A small servo motor drives its gear train through this pinion. Heights are from the motor's front face.
- Motor shaft: 1.0 mm, ending at 2.4, with a flat over its last 1.6 mm that leaves 0.9 mm across.
- Mating wheel: 27 teeth, module 0.3, 20°, profile shift -0.71; axis 5.2 mm away; teeth from 1.4 to 2.05 high.
- Reduction close to 3.4:1.
- 5.4 mN m at stall, 31,800 rpm running free.
- The motor goes in with the pinion already on it, through a 3.5 mm hole.
- The motor's small sleeve bearings must take no pressing force.
- 4,000 a year; the gear shop hobs module 0.3.

Eight teeth give 27/8 = 3.375:1. At 20° so few teeth are undercut unless the profile is shifted by about 0.53, so I use 0.55. The tips are topped to 3.24 mm, which keeps a land on them and passes the 3.5 mm hole.

The tooth force is only 5.4 mN m / 1.2 mm = 4.5 N. Free-cutting brass carries that without hardening, and it is easily turned, broached and hobbed.

A press fit would load the motor's bearings. The bore is therefore 0.02 mm larger than the shaft, for retaining compound, and its flat carries the torque. The pinion is 1.6 mm long, like the shaft's flat, whose end sets its height. That covers the wheel with 0.6 mm to spare below and 0.35 mm above. Between bore and tooth roots 0.48 mm of metal remains.

CAD program (CadQuery, mm):

```python
"""Motor pinion. z = 0 is its lower end, 0.8 above the motor's front face."""

import math
import cadquery as cq

MOTOR_SHAFT_D = 1
MOTOR_FLAT, BOND = 0.9, 0.02  # across the shaft's flat; the pinion slips on with this play for retaining compound
FINE = 0.3
MOTOR_PINION = (FINE, 8, 0.55, 20)
MOTOR_PINION_D = 3.24
BACKLASH = 0.006  # off each tooth's thickness
MOTOR_PINION_L = 1.6


def polar(r, angle):
    return r * math.cos(angle), r * math.sin(angle)


def half_tooth(gear, r, thin=BACKLASH):
    """Half the angle that an involute tooth spans at radius r."""
    module, teeth, shift, angle = gear
    alpha = math.radians(angle)
    roll = math.acos(min(module * teeth / 2 * math.cos(alpha) / r, 1))
    return (math.pi / 2 + 2 * shift * math.tan(alpha) - thin / module) / teeth + math.tan(alpha) - alpha - math.tan(roll) + roll


def toothed(gear, outside, thin=BACKLASH, relief=0):
    """A spur gear's outline with round roots and a tooth on +x."""
    module, teeth, shift, angle = gear
    tip, root = outside / 2 + relief, module * (teeth / 2 - 1.25 + shift) + relief
    start = max(module * teeth / 2 * math.cos(math.radians(angle)), root + 0.25 * module)
    radii, pitch = [start + (tip - start) * f for f in (0, 0.2, 0.55, 1)], math.tau / teeth
    outline = cq.Workplane("XY").moveTo(*polar(start, -half_tooth(gear, start, thin)))
    for k in range(teeth):
        rising = [polar(r, k * pitch - half_tooth(gear, r, thin)) for r in radii]
        falling = [polar(r, k * pitch + half_tooth(gear, r, thin)) for r in reversed(radii)]
        outline = (
            outline.spline(rising[1:], includeCurrent=True)
            .threePointArc(polar(tip, k * pitch), falling[0])
            .spline(falling[1:], includeCurrent=True)
            .threePointArc(polar(root, (k + 0.5) * pitch), polar(start, (k + 1) * pitch - half_tooth(gear, start, thin)))
        )
    return outline.close()


def flatted():
    """The motor pinion's bore, with the shaft's flat on +x."""
    r = (MOTOR_SHAFT_D + BOND) / 2
    flat = MOTOR_FLAT - (MOTOR_SHAFT_D - BOND) / 2
    half = math.sqrt(r**2 - flat**2)
    return cq.Workplane("XY").moveTo(flat, -half).lineTo(flat, half).threePointArc((-r, 0), (flat, -half)).close()


result = toothed(MOTOR_PINION, MOTOR_PINION_D).extrude(MOTOR_PINION_L).cut(flatted().extrude(MOTOR_PINION_L))
```
